After a transformer coil is lowered over its core leg, it has to be locked against sideways movement. These parts fill the gap at the front and rear of the leg.

- The gap lies between the leg's flat steel face, 90 mm wide, and the flat inside of an insulating sleeve. It is nominally 6 mm and varies a little with the steel stack and the sleeve.
- It is open from above only. Below, a 6 mm ledge closes it; the window above that ledge is 380 mm high, and a like ledge closes the gap at the window's top once these parts are in. The sleeve runs from 5 to 375 mm up.
- The fit must be tight without force that could split the 2 mm sleeve, and must stay tight under vibration at 120 Hz.
- The part touches the earthed core, so it must not conduct. A 10 mm air duct outside the sleeve separates it from the hot winding.
- Twelve per transformer: 18,000 a year.

A plain 6 mm board would be loose in one coil and jam in the next. I use two equal wedges face to face, whose outer faces stay parallel at any setting. The first stands on the ledge, thick end down. The second is driven from above, thick end up, and trimmed.

Each is 340 mm long and tapers from 4.9 to 1.5 mm, a slope of 1 in 100. Driving one 10 mm further takes up 0.1 mm, so the fit is easy to control, and so gentle a slope holds by friction. At the nominal gap the pair overlaps by 300 mm and adds up to 6 mm throughout. The thin end keeps 1.5 mm so that it survives handling.

GPO-3 glass-polyester laminate insulates and is stiff, and the air duct spares it the winding's full heat. Strips 50 mm wide are sawn from sheet, then the slope is face milled. The width leaves 20 mm of the leg's face free on each side.

CAD program (build123d, mm):

```python
"""Bore wedge, drawn lying on its flat outer face: y runs along it from mid-length towards the thick end."""

from build123d import *

WINDOW_H = 380
BOARD_T = 6  # the nominal gap, which a pair of wedges fills
BEARER_W = 50
WEDGE_L, WEDGE_TIP = 340, 1.5  # the first stands on the ledge; the second is driven from above the sleeve and trimmed
WEDGE_HEAD = WEDGE_TIP + (BOARD_T - 2 * WEDGE_TIP) * WEDGE_L / (2 * WEDGE_L - WINDOW_H)

y = WEDGE_L / 2
with BuildPart() as wedge:
    with BuildSketch(Plane.YZ):
        Polygon((-y, 0), (y, 0), (y, WEDGE_HEAD), (-y, WEDGE_TIP), align=None)
    extrude(amount=BEARER_W / 2, both=True)

result = wedge.part
```
